- Bearing for the middle joint of a prosthetic finger, one on each side.
- Datum: the finger's middle plane.
- Fingertip fork: inner cheek face at 7.4 mm, 3.5 mm bore. The cheek is 0.9 mm thick round the bore.
- Finger tube: flank at 5.8 mm. The fork should be centred on it with about 0.1 mm of play on each side.
- Axle: a steel shoulder screw, 2.46 mm in diameter, fixed in the tube.
- Motion: the fork turns through 113°, slowly and often.
- Load: with the motor stalled in a closed fist, the pull of the links puts about 80 N on each bearing.
- Yearly need: 1,600, eight per hand.

The aluminium cheek is only 0.9 mm thick and would wear oval on a steel screw. A brass bush gives it a running surface and makes use of the gap beside the tube for extra length.

The body is 3.52 mm in diameter, a press fit in the 3.5 mm bore, and 0.9 mm long. The flange, 4.2 mm across, stands 1.5 mm into the 1.6 mm gap. That leaves 0.1 mm of play, and the flange also centres the fork.

The 2.5 mm bore runs through both, so the bearing is 2.4 mm long: 80 / (2.5 × 2.4) = 13 MPa, which brass bears at this slow speed. C360 cuts freely, and bore and seat are turned in one chucking, so they are concentric.

The part in CadQuery (millimetres):

```python
"""Pivot bush. z = 0 is its seat on the cheek's inner face, 7.4 mm from the finger's middle plane, and z points toward that plane."""

import cadquery as cq

PRESS = 0.02  # press fits; it goes on the shaft
LEAD_IN = 0.3
TUBE_W = 11.6
CHEEK_IN, CHEEK_OUT = 7.4, 8.7
SIDE_PLAY = 0.1
PIVOT_D = 2.5
HEAD_SUNK = 0.4
PIVOT_BUSH_D, PIVOT_FLANGE_D = 3.5, 4.2


def turned(*points):
    """A half section for a revolve about Z, from (diameter, z) pairs."""
    return cq.Workplane("XZ").polyline([(d / 2, z) for d, z in points]).close()


def bush_profile(d, length, flange_d, flange_l):
    """The underside of its flange lies on z = 0."""
    return [(d + PRESS - 0.15, -length), (d + PRESS, LEAD_IN - length), (d + PRESS, 0), (flange_d, 0), (flange_d, flange_l)]


PIVOT_BUSH = bush_profile(PIVOT_BUSH_D, CHEEK_OUT - HEAD_SUNK - CHEEK_IN, PIVOT_FLANGE_D, CHEEK_IN - SIDE_PLAY - TUBE_W / 2)
profile = PIVOT_BUSH
bore = PIVOT_D

result = turned((bore, profile[0][1]), *profile, (bore, profile[-1][1])).revolve(360, (0, 0, 0), (0, 1, 0))
```
